A flat-backed sonar array has to sit firmly on a round hull, and this piece fills the space under its forward part; a second support carries the tail end. Take the middle of the array's back as datum, x forward: that face lies 75.5 mm from the axis of a hull of 73.5 mm radius, the array is 568 x 68 mm with 28 mm corners and weighs 1.5 kg, its M4 screws at x = 0 and 253 mm, 23 mm to either side, reach 4.4 mm beyond the face, a cable stem with an 18 mm collar passes at x = 260 mm, and a clamp band crosses from x = -69.5 to -80.5 mm. It lives in salt water, and 60 are made a year.

Only 2 mm separates array and hull on the centreline, but 10 mm at the array's edges, so the piece is a plate hollowed along its length. The hollow has a radius of 73.7 mm, which leaves 0.2 mm for adhesive. Bonding needs no holes in a pressure hull and spreads the array's 15 N over the whole underside.

The metal is 1.8 mm thick in the middle and 10.1 mm at the sides. Under the screws, 23 mm out, it is 5.5 mm. The four M4 threads can go right through there, and the screws still stop 0.8 mm short of the hull.

In plan it follows the array's outline from the front end to x = -61 mm, 8.5 mm clear of the band. Its aft end is bevelled underneath, over 7.4 mm at the sides and hardly at all in the middle. An 18.5 mm hole lets the stem's collar through to the hull. I mill it from 6061-T6 plate and hard anodise it.

The model, in build123d:

```python
"""Long saddle."""

from math import hypot
from build123d import *

DOWN = (Align.CENTER, Align.CENTER, Align.MAX)
HULL_R = 73.5
BOND = 0.2
ARRAY_LENGTH = 568
ARRAY_WIDTH = 68
ARRAY_BACK = 75.5
ARRAY_CORNER = 28
ARRAY_SCREWS = [(x, y) for x in (253, 0, -253) for y in (23, -23)]
STEM_X = 260
STEM_COLLAR = 18
STEM_SPOT = STEM_COLLAR + 0.5
LONG_SADDLE = (-61, ARRAY_LENGTH / 2)
SADDLE_R = HULL_R + BOND
SADDLE_BEVEL = [(LONG_SADDLE[0] + 9, 12), (LONG_SADDLE[0], 1.5)]  # the long saddle's aft end, as (along, depth under the array)


def sketch_of(points, plane=Plane.XY):
    """A closed sketch of lines and arcs."""
    with BuildSketch(plane) as sketch:
        with BuildLine():
            for a, b in zip(points, [*points[1:], points[0][:2]]):
                if len(b) > 2:
                    RadiusArc(a[:2], b[:2], -b[2])
                elif hypot(b[0] - a[0], b[1] - a[1]) > 1e-6:
                    Line(a[:2], b)
        make_face()
    return sketch.sketch


def spots(points, z=0, on=Pos()):
    return [on * Pos(x, y, z) for x, y in points]


def drilled(places, d, depth, above=0):
    """Holes down the z of each place; with above, a counterbore or spot face over it."""
    with Locations(*[place * Pos(0, 0, above) for place in places]):
        Cylinder(d / 2, depth + above, align=DOWN, mode=Mode.SUBTRACT)


def along_hull(r, z=0, mode=Mode.SUBTRACT):
    """The hull's curve, as a long cylinder about x at height z."""
    with Locations((0, 0, z)):
        Cylinder(r, 1800, rotation=(90, 90, 0), mode=mode)


def saddle_sketch(span):
    with BuildSketch() as plan:
        RectangleRounded(ARRAY_LENGTH, ARRAY_WIDTH, ARRAY_CORNER)
        with Locations((sum(span) / 2, 0)):
            Rectangle(span[1] - span[0], 2 * ARRAY_WIDTH, mode=Mode.INTERSECT)
    return plan.sketch


def saddle_screws(span):
    return [(x, y) for x, y in ARRAY_SCREWS if span[0] < x < span[1]]


def saddle(span):
    extrude(saddle_sketch(span), amount=-12)
    along_hull(SADDLE_R, -ARRAY_BACK)
    drilled(spots(saddle_screws(span)), 4, 12)


with BuildPart() as part:
    saddle(LONG_SADDLE)
    wedge = [(x, -depth) for x, depth in (*SADDLE_BEVEL, (LONG_SADDLE[0], SADDLE_BEVEL[0][1]))]
    extrude(sketch_of(wedge, Plane.XZ), amount=ARRAY_WIDTH, both=True, mode=Mode.SUBTRACT)
    drilled([Pos(STEM_X, 0, 0)], STEM_SPOT, 12)

result = part.part
```
